A litter guide at the bow of a cleaning boat hangs on a replaceable plastic arm, and this part joins the arm to the craft's fore crossbeam, a 30 mm square aluminium tube. The arm's upright is 65 mm wide and 10 mm thick and stands at 22 degrees to the fore-and-aft line; the beam's front face crosses it 30 mm from its aft edge, its top ends 8 mm below the beam, and two M6 bolts pass through its middle, 38 and 95 mm below the beam's underside. If a branch catches at the guide's tip, 203 mm below the beam and about 390 mm ahead of it, 56 N of thrust push it straight aft; it hangs just above the water, and 100 are needed a year.

The push has 21 N across the guide, and 412 mm along it from the joint's middle that gives a twist of 8.7 N m. A flat plate in line with the arm takes this and needs no folding, so I laser-cut it from 8 mm 6061-T6 and drill it for the bolts.

A notch fits it to the beam: it lies under the tube and climbs 30 mm up its front, and is welded to both faces. With a seam on one face only, the guide's aft push would peel it.

The plate is as wide as the arm, 65 mm, and reaches 110 mm below the beam, which leaves 15 mm under the lower bolt. The twist gives 3 × 8700 / (65 × 8²) = 6 MPa of shear, and the sideways push 21 × 203 = 4.3 N m, another 6 MPa in bending. The lower corners and the upper front one are rounded to 10 mm. The bolt holes are 6.6 mm, so a new arm drops in by hand.

The part in CadQuery (millimetres):

```python
"""Arm lug: x runs forward along the arm from its aft edge, y up from the height of the guide's tip, 203 below the beam, and z through the plate from its middle."""

import math
import cadquery as cq


def sin(degrees):
    return math.sin(math.radians(degrees))


def cos(degrees):
    return math.cos(math.radians(degrees))


CLEAR = {3: 3.4, 4: 4.5, 5: 5.5, 6: 6.6, 8: 9}  # clearance holes, ISO 273 medium
DECK_Z = 288
BEAM = 30
FORE_Y = -385
FOOT_T = 5
BLADE_T = 6
BLADE_SPLAY = 22
BLADE_Y = -374
BLADE_Z = 90
ARM_POST_W = 65
ARM_R = 10
ARM_LUG_T = 8
ARM_LUG_H = 110
ARM_H = DECK_Z + FOOT_T - BLADE_Z
ARM_BOLTS = [(ARM_POST_W / 2, ARM_H - drop) for drop in (38, 95)]
ARM_NOTCH = (BLADE_Y - FORE_Y + BEAM / 2 + BLADE_T * sin(BLADE_SPLAY)) / cos(BLADE_SPLAY)


def lug_outline():
    """The notch lies under the fore beam and up its front, and is welded to both faces."""
    low = ARM_H - ARM_LUG_H
    return (
        cq.Workplane("XY")
        .polyline([(0, low), (ARM_POST_W, low), (ARM_POST_W, ARM_H + BEAM), (ARM_NOTCH, ARM_H + BEAM), (ARM_NOTCH, ARM_H), (0, ARM_H)])
        .close()
    )


lug = (
    lug_outline()
    .extrude(ARM_LUG_T / 2, both=True)
    .edges("|Z and (<Y or >X)")
    .fillet(ARM_R)
    .faces(">Z")
    .workplane(origin=(0, 0, 0))
    .pushPoints(ARM_BOLTS)
    .hole(CLEAR[6])
)

result = lug
```
